The signal lead of a servo motor leaves through a small metal outlet on the rear cover. Coolant must not get in under the outlet or along the lead. x runs rearward from the outlet's front face; z = 0 is its rim.

- The outlet is 20 x 32 mm. Its feet hold the rim 0.8 mm above a flat seat.
- The feet are 5.2 mm across, at x = 9, y = ±13, with screws through them. The screws' tapped holes go right through the cover's wall, and thread-locking compound seals them.
- The seat has an opening 12 mm along and 13 mm across, centred at x = 10.
- The outlet's front wall has an arch 9.8 mm wide at the rim and 8.8 mm high. Its sides lean in to 8.2 mm at the top, before the corners there are rounded by 4 mm.
- The lead is 6 mm across. It passes through x = 1, z = 4.3 and rises 20° on its way out.
- Oily coolant, up to 100 °C.
- One per motor, 30,000 a year.

Two leak paths meet at the front wall, so gasket and grommet are one moulding with no joint between them. NBR stands up to oily coolant.

The gasket is 1 mm thick in a 0.8 mm gap, which squeezes it by a fifth. Its window, 14 x 17.2 mm, clears the opening in the seat. Round each foot it is cut away out to the side, so the feet reach bare metal. That leaves a strip 1.6 mm wide between foot and window, the narrowest sealing line of the part.

The grommet runs from x = -1 to 3 and is larger than the arch by 0.25 mm at the top and by 0.19 mm a side at the rim. Closing the outlet presses it inward onto the lead, so its bore can be the lead's own 6 mm. The bore is tilted by 20° to match the lead, which then bends neither the rubber nor itself.

CAD program (CadQuery, mm):

```python
"""Encoder outlet seal."""

import math
import cadquery as cq

OUTLET_WIDTH = 32
OUTLET_SCREW_SPAN = 26
OUTLET_BOSS_R = 4.4
ENCODER_OUTLET_LENGTH = 20
ENCODER_OUTLET_SCREWS = (9,)
GASKET_THICK, SQUEEZE = 1, 0.2
OUTLET_FOOT_R, OUTLET_FOOT_HIGH = 2.6, GASKET_THICK - SQUEEZE  # the screws clamp metal on metal
GROMMET_R, GROMMET_ENDS, GROMMET_SQUEEZE = 4.5, (-1, 3), 0.25
ENCODER_CABLE_D = 6
ENCODER_CABLE_RISE = 20


def outlet_screws(places):
    return [(x, side * OUTLET_SCREW_SPAN / 2) for x in places for side in (-1, 1)]


def side_tabs(places, radius, z, thick):
    """Round-ended tabs that run from each screw out through the side."""
    return (
        cq.Workplane("XY", origin=(0, 0, z))
        .pushPoints([(x, y + math.copysign(5, y)) for x, y in outlet_screws(places)])
        .slot2D(10 + 2 * radius, 2 * radius, 90)
        .extrude(thick)
    )


def arch(grow, drop=0):
    """The grommet's section, which leans in a little toward its top."""
    r = GROMMET_R + grow
    top = GROMMET_R + r - 0.2
    return (
        cq.Workplane("YZ", origin=(GROMMET_ENDS[0], 0, 0))
        .polyline([(-r - 0.4, -drop), (r + 0.4, -drop), (r - 0.4, top), (0.4 - r, top)])
        .close()
        .extrude(GROMMET_ENDS[1] - GROMMET_ENDS[0])
        .edges("|X")
        .edges(">Z")
        .fillet(r - 0.5)
    )


def grommet_axis(rise):
    """The middle of a grommet's bore, with z along the cable into the outlet."""
    return cq.Plane(
        origin=(sum(GROMMET_ENDS) / 2, 0, GROMMET_R - 0.2),
        xDir=(0, 1, 0),
        normal=(math.cos(math.radians(rise)), 0, -math.sin(math.radians(rise))),
    )


length = ENCODER_OUTLET_LENGTH
screws = ENCODER_OUTLET_SCREWS
cable = ENCODER_CABLE_D
rise = ENCODER_CABLE_RISE

base = cq.Workplane("XY", origin=(length / 2, 0, -OUTLET_FOOT_HIGH))
window = (
    base.rect(length - 2 * GROMMET_ENDS[1], OUTLET_SCREW_SPAN - 2 * OUTLET_BOSS_R)
    .extrude(GASKET_THICK)
    .edges("|Z")
    .fillet(1.5)
)
bore = cq.Workplane(grommet_axis(rise)).circle(cable / 2).extrude(4, both=True)

seal = (
    cq.Workplane("XY", origin=(length / 2, 0, -OUTLET_FOOT_HIGH))
    .rect(length, OUTLET_WIDTH)
    .extrude(GASKET_THICK)
    .edges("|Z")
    .fillet(0.8)
    .cut(window)
    .cut(side_tabs(screws, OUTLET_FOOT_R + 0.2, -OUTLET_FOOT_HIGH, GASKET_THICK))
    .union(arch(GROMMET_SQUEEZE, OUTLET_FOOT_HIGH))
    .cut(bore)
)

result = seal
```
